The guide post of a wood band saw comes up to 78 mm out of an opening in the painted sheet roof and sinks back below it, and a trim plate on the roof is to narrow the gap round it against chips and cover the cut edge. From the post's middle and its rear face, the post is 30 mm wide and 16 mm deep, a rack on it reaches 21.5 mm forward, and the head of a stop screw 20 mm to the right; the opening runs from 19 mm left to 24 mm right and from 2 mm behind to 25 mm ahead. The roof ends 7.5 mm behind the post's rear face, and 3,000 plates are needed a year. Under the roof turns the upper wheel, its rim about 65 mm from the opening.

The plate carries no load but the push of a hand against its hood, so it is an ABS moulding: a flat plate, 3 mm thick and 100 x 38 mm in outline, glued to the roof, and on it a closed hood with walls of 2.5 mm.

The hood's hollow follows everything that passes through, not just the post. At its top it measures 40 x 25 mm and leaves 2 mm at the post's left side, 1 mm behind it, 2.5 mm in front of the rack and 3 mm beside the screw's head. At the roof each of these gaps is 0.7 mm wider, by the draft. An opening drawn close round the bare post would catch the rack and the screw.

On every side the plastic comes nearer to the post than the sheet does: by 0.3 to 1.3 mm at the roof, and by 1 to 2 mm at the hood's top. A post that leans therefore touches ABS and not a steel edge.

Behind the post the roof is narrow: the plate covers 3.5 mm of sheet there and ends 2 mm inside the roof's edge. It extends farther to the right than to the left.

The hood is there for the fingers. When the post is set low its top sinks below the roof, and through a free opening of 40 x 25 mm they would reach the turning wheel, about 65 mm away, where ISO 13857 asks for at least 200 mm. The hood is 85 mm high inside, 7 mm more than the post comes up, and has half a degree of draft. The post goes in from above, so the plate is glued on once the post is in.

The model, in build123d:

```python
"""Post wiper, the trim plate on the roof, with a closed hood over the post. x = 0 is the post's middle, y = 0 lies 55.5 mm behind the post's rear face, and z = 0 is the top of the roof."""

from build123d import *

ADD = Mode.ADD
CUT = Mode.SUBTRACT
BACK_Y = 48
POST_Y0 = 55.5
POST_Y1 = 71.5
HOOD_H = 85  # inside; the post comes up 78
HOOD_WALL = 2.5
HOOD_DRAFT = 0.5
HOOD_LEAN = 0.74  # of each wall, by that draft over that height


def figure(points, mode=ADD):
    """Adds a polygon to the sketch; a third number rounds that corner."""
    face = Face(Wire.make_polygon([p[:2] for p in points]))
    for p in points:
        if len(p) > 2:
            face = face.fillet_2d(p[2], [face.vertices().sort_by_distance(p[:2])[0]])
    add(face, mode=mode)


def corners(x0, x1, y0, y1, r=0):
    return [(x, y, r)[: 3 if r else 2] for x, y in ((x0, y0), (x1, y0), (x1, y1), (x0, y1))]


def oblong(x0, x1, y0, y1, r=0, mode=ADD):
    figure(corners(x0, x1, y0, y1, r), mode)


with BuildPart() as part:
    with BuildSketch():
        oblong(-33, 67, BACK_Y + 2, 88, 3)
    extrude(amount=3)
    for wall, high, mode in ((HOOD_WALL, HOOD_H + HOOD_WALL, ADD), (0, HOOD_H, CUT)):  # the hood, then its hollow, which is 40 x 25 at the top
        out = HOOD_LEAN + wall
        with BuildSketch():
            oblong(-17 - out, 23 + out, POST_Y0 - 1 - out, POST_Y1 + 8 + out, 2 + out)
        extrude(amount=high, taper=HOOD_DRAFT, mode=mode)

result = part.part
```
